A technician presses this red-lit button with one finger, up to 10 N, to free a drive tray's handle. It works in a window 9.6 mm wide and 11.2 mm high in a wall 1.7 mm thick. Measured rearward from that wall's back, the latch to be pushed lies at 4.6 mm, 1.85 mm below the window's centre, and a circuit board's face is at 12.1 mm. The latch needs 2 mm of travel and pushes the button back afterwards. Above and below the window's centreline the housing has guide channels 5.4 mm wide, with walls 6.45 mm from the centre. A red lamp on the board must show through the face. Needed: 300,000 a year, V-0.

The face has to glow, so the material is translucent red PC V0. The mould parts at the shoulder, and one core forms the hollow, the legs and the stem.

The cap is 9.2 × 10.8 mm, with 0.2 mm of clearance all round, and stands 0.8 mm proud of the wall so that a finger finds it. It is hollowed to a 1.3 mm face, so that the lamp shows through.

Two legs, 5 × 1.6 mm, run in the guide channels. They reach 6.15 mm from the centre, past the window's 5.6 mm edge, and so keep the button from falling out. They are 10.1 mm long and meet the board after exactly 2 mm, so a hard press ends on the legs and not on the latch.

A 2.2 mm stem pushes the latch. Its rounded tip slides on the latch's surface as that tilts.

CAD program (CadQuery, mm):

```python
"""Button. Its face looks along +z; z = 0 is the shoulder that stops it in the bezel."""

import cadquery as cq

SHEET = 0.5
HEIGHT = 15.5
MID = HEIGHT / 2
DRAFT = 0.5
PLATE_Y = -0.2
BACK = PLATE_Y - SHEET
FRONT = -15.3
BLOCK_BACK = FRONT + 1.7
LATCH_PIVOT = (19.9, -3.8)
TAIL_Y = (-5.2, -3.6)
BUTTON_W = 9.2
BUTTON_H = 10.8
BUTTON_PROUD = 0.8
TRAVEL = 2
BUTTON_LEG, LEG_REACH, STEM_D, STEM_Z = (5, 1.6), 6.15, 2.2, 5.9
BOARD_T = 0.8
SEAT = BACK - BOARD_T

depth, (leg_w, leg_t) = BLOCK_BACK - FRONT + BUTTON_PROUD, BUTTON_LEG
reach = LATCH_PIVOT[1] + TAIL_Y[0] - BLOCK_BACK

outline = cq.Sketch().rect(BUTTON_W, BUTTON_H).vertices().fillet(0.5)
hollow = cq.Sketch().rect(BUTTON_W - 2.4, BUTTON_H - 2.4).vertices().fillet(0.6)

cap = (
    cq.Workplane("XY")
    .placeSketch(outline)
    .extrude(depth, taper=DRAFT)
    .faces(">Z")
    .edges()
    .chamfer(0.3)
)
pocket = cq.Workplane("XY").placeSketch(hollow).extrude(depth - 1.3, taper=DRAFT)
legs = (
    cq.Workplane("XY")
    .pushPoints([(0, -LEG_REACH + leg_t / 2), (0, LEG_REACH - leg_t / 2)])
    .rect(leg_w, leg_t)
    .extrude(BLOCK_BACK - SEAT + TRAVEL, taper=DRAFT)
)
stem = (
    cq.Workplane("XY", origin=(0, STEM_Z - MID, depth - 1.3))
    .circle(STEM_D / 2)
    .extrude(1.3 - depth - reach, taper=DRAFT)
    .faces("<Z")
    .edges()
    .fillet(0.9)
)

result = cap.cut(pocket).union(legs).union(stem)
```
